- Lower front cover of a driverless floor scrubber, round the caster and brushes.
- Datum: the drive axle's middle, at the floor.
- It follows the body's rounded plan: about 950 mm forward at the nose and 395 to each side.
- A scanner looks out above it, so nothing may stand higher than 315 mm.
- The rear cover begins 189 mm forward.
- M5 threads on chassis brackets, 282 mm high: 150 mm to each side at the nose, and on both flanks at 600 and 250 forward.
- The brush deck's outer edge rises to 140 mm, and its skirts reach 417 mm to each side. Everything underneath must stay reachable from below.
- Three step sensors, 190 mm high, look out through the nose, forward and down, 55 degrees off plumb: one 912 forward on the middle line, two 859 forward and 250 to each side.
- A foam bumper is bonded round the front; a touch pushes it with up to 330 N.
- Water, kicks. 150 a year.

This is a wide bowl without a bottom, so it's vacuum-formed upside down in ABS, and the opening is then milled out. The 3.5 mm wall is what remains after forming: about 0.56 m² of sheet stretches to about 1 m², so the sheet must start at about 6 mm. A 3.5 mm sheet would end near 2 mm. An injection tool of this size wouldn't pay at 150 a year.

The top edge is at 308 mm, below the scanner's view. The walls curve inward as they go down, which gives draft and a broad face for the bumper. Beside the brushes the opening's edge lies about 170 mm above the floor, so the raised deck stays below it. The rear edge ends at 190 mm forward, 1 mm from the next cover.

Six 8.5 mm holes take the M5 screws under wide washers: brackets and formed sheet both vary, and the cover can shift 1.75 mm each way to line up. Three 30 mm windows let the step sensors' beams out. The outside is painted gloss black.

CAD program (CadQuery, mm):

```python
"""Front base."""

import math
import cadquery as cq

PLATE = 4.76
FLOAT_CLEAR = {5: 8.5, 6: 9, 8: 10}  # holes in which a cover finds its place, under a wide washer
PLAN = [(0, -974), (166, -964), (337, -903), (406, -800), (411, -585), (419, -250), (412, -50), (402, 140), (383, 320), (187, 338), (0, 338)]
PLAN_HALF, WAIST = 416, -250
BASE_ROWS = [(90, 170, -780, 60), (115, 270, -885, 200), (155, 352, -932, 285), (215, 394, -951, 317), (280, 397, -954, 320), (345, 400, -957, 323), (410, 403, -960, 326)]
WALL = 3.5
BASE_TOP = 308
BASE_SEAM = -190
HEM = [(100, -898, 450), (246, -845, 160), (319, -742, 220), (359, -460, 2000), (379, -170)]  # the opening under the front base, as (x, y, corner radius)
DROP_AT = [(0, -925), (250, -872), (-250, -872)]
DROP_Z = 190
DROP_TILT = 55
DROP_WINDOW = 30
DROP_SEAT = 26
BASE_SCREW_Z, BASE_LEAN = 282, 2.7


def outline(corners):
    """A closed sketch through (u, v) or (u, v, corner radius)."""
    sketch = cq.Sketch().polygon([c[:2] for c in corners + corners[:1]])
    for u, v, radius in (c for c in corners if len(c) == 3):
        sketch = sketch.reset().vertices(cq.selectors.NearestToPointSelector((u, v, 0))).fillet(radius)
    return sketch.reset()


def both_halves(half):
    return [*half, *[(-c[0], *c[1:]) for c in half[::-1]]]


WIDE = (-1300, 1300)
HALF_LAP = [(x / PLAN_HALF, min(y - WAIST, 0) / (WAIST - PLAN[0][1]), max(y - WAIST, 0) / (PLAN[-1][1] - WAIST)) for x, y in PLAN]
LAP = HALF_LAP + [(-x, fore, aft) for x, fore, aft in HALF_LAP[-2:0:-1]]


def spline(points, u):
    """A point of the uniform cubic B-spline over these control points."""
    i = min(max(math.floor(u), 0), len(points) - 4)
    t = u - i
    weights = ((1 - t) ** 3, 3 * t**3 - 6 * t * t + 4, -3 * t**3 + 3 * t * t + 3 * t + 1, t**3)
    return [sum(w * c for w, c in zip(weights, column)) / 6 for column in zip(*points[i:i + 4])]


def lofted(rows):
    """The surface over these rows: s rises through the rows, t runs round the plan from the nose."""
    def surface(s, t):
        z, half, nose, tail = spline(rows, s)
        x, fore, aft = spline([LAP[-1], *LAP, *LAP[:2]], t % len(LAP))
        return cq.Vector(half * x, WAIST + (WAIST - nose) * fore + (tail - WAIST) * aft, z)
    surface.top = len(rows) - 3
    return surface


BASE = lofted(BASE_ROWS)


def normal(surface, s, t, step=0.002):
    return (surface(s, t + step) - surface(s, t - step)).cross(surface(s + step, t) - surface(s - step, t)).normalized()


def net(surface, out, rise, run):
    """Points that stand out from a surface, four by four to a patch; rise and run are (from, to, patches)."""
    ss, ts = ([a + (b - a) * k / (3 * n) for k in range(3 * n + 1)] for a, b, n in (rise, run))
    return [[surface(s, t) + normal(surface, s, t) * out for t in ts] for s in ss]


def poles(line):
    """The Bezier poles of each cubic span through a line of points."""
    return [[a, (b * 18 - a * 5 - c * 9 + d * 2) * (1 / 6), (c * 18 - d * 5 - b * 9 + a * 2) * (1 / 6), d]
            for a, b, c, d in (line[k:k + 4] for k in range(0, len(line) - 1, 3))]


def bezier(span, u):
    """A point of the cubic Bezier curve over four poles."""
    a, b, c, d = span
    return a * (1 - u) ** 3 + b * (3 * u * (1 - u) ** 2) + c * (3 * u * u * (1 - u)) + d * u**3


def loop(spans):
    """A closed wire of Bezier curves."""
    return cq.Wire.assembleEdges([cq.Edge.makeBezier(span) for span in spans])


def patches(points, steps=6):
    """The faces over a net of points, lofted ring by ring."""
    spans = [[poles(column) for column in zip(*span)] for span in zip(*(poles(row) for row in points))]
    faces = []
    for ring in range(len(points) // 3):
        sections = [loop([[bezier(column[ring], k / steps) for column in span] for span in spans]) for k in range(steps + 1)]
        faces += [face for face in cq.Solid.makeLoft(sections).Faces() if face.geomType() != "PLANE"]
    return faces


def skin(surface, out=0):
    """The whole body as one solid, grown or shrunk by out."""
    points = net(surface, out, (0, surface.top, surface.top), (0, len(LAP), len(LAP)))
    for end in (0, -1):
        points[end] = [cq.Vector(p.x, p.y, points[end][0].z) for p in points[end]]
    ends = [cq.Face.makeFromWires(loop(poles(points[end]))) for end in (0, -1)]
    return cq.Solid.makeSolid(cq.Shell.makeShell(patches(points) + ends))


def solve(error, low, high):
    """Where a rising function passes zero."""
    for _ in range(30):
        middle = (low + high) / 2
        low, high = (middle, high) if error(middle) < 0 else (low, middle)
    return low


def seat(surface, wall, u, z, out=0):
    """A place on the "nose" at x = u, or on the "left" or "right" at y = u; its z points out and its y up."""
    s = solve(lambda s: surface(s, 0).z - z, 0, surface.top)
    t = {"nose": lambda: solve(lambda t: surface(s, t).x - u, -4, 4),
         "left": lambda: solve(lambda t: surface(s, t).y - u, 1, 9),
         "right": lambda: solve(lambda t: u - surface(s, t).y, 11, 19)}[wall]()
    way = normal(surface, s, t)
    return cq.Plane(surface(s, t) + way * out, cq.Vector(0, 0, 1).cross(way), way)


def level(spot, z):
    """The same place stood upright, with its x pointing out of the wall."""
    return cq.Location(cq.Plane((spot.origin.x, spot.origin.y, z), (spot.zDir.x, spot.zDir.y, 0), (0, 0, 1)))


def drop_window(sensor):
    """Where a drop sensor's beam passes the front base."""
    def beam(far):
        return (sensor * cq.Location((0, 0, far))).toTuple()[0]

    def behind_wall(far):
        x, y, z = beam(far)
        return seat(BASE, "nose", x, z).origin.y - y

    x, _, z = beam(solve(behind_wall, 0, 64))
    return cq.Location(seat(BASE, "nose", x, z))


DROP_AIM = (cq.Location((0, 0, 0), (1, 0, 0), -DROP_TILT) * cq.Location((0, DROP_SEAT, -PLATE / 2))
            * cq.Location((0, 0, 0), (1, 0, 0), 180))  # a sensor's place on its bracket
DROP_BEND_Z = DROP_Z - DROP_AIM.toTuple()[0][2]
NOSE_DROPS = [cq.Location((x, y, DROP_BEND_Z)) * DROP_AIM for x, y in DROP_AT]
DROP_WINDOWS = [drop_window(sensor) for sensor in NOSE_DROPS]
BASE_SEATS = [level(seat(BASE, wall, u, BASE_SCREW_Z, -WALL - 0.25), BASE_SCREW_Z) for wall, u in
              [("nose", 150), ("nose", -150), ("left", -600), ("right", -600), ("left", -250), ("right", -250)]]
BASE_SCREW = cq.Location((0, 0, 0), (0, 1, 0), 90 + BASE_LEAN)  # the screw's axis in its bracket
BASE_SCREWS = [spot * BASE_SCREW * cq.Location((0, 0, WALL + 0.27)) for spot in BASE_SEATS]


def pierce(body, spots, diameter):
    """Holes square to a cover."""
    for spot in spots:
        hole = cq.Solid.makeCylinder(diameter / 2, 36, cq.Vector(0, 0, -18)).moved(spot)
        body = body.cut(cq.Workplane(obj=hole), clean=False)
    return body


base = (
    cq.Workplane("XY")
    .box(WIDE[1] - WIDE[0], BASE_SEAM - WIDE[0], BASE_TOP, centered=False)
    .translate((WIDE[0], WIDE[0], 0))
    .cut(cq.Workplane("XY").placeSketch(outline(both_halves(HEM))).extrude(BASE_TOP))
    .intersect(cq.Workplane(obj=skin(BASE)), clean=False)
    .cut(cq.Workplane(obj=skin(BASE, -WALL)), clean=False)
)
base = pierce(base, BASE_SCREWS, FLOAT_CLEAR[5])
base = pierce(base, DROP_WINDOWS, DROP_WINDOW)

result = base
```
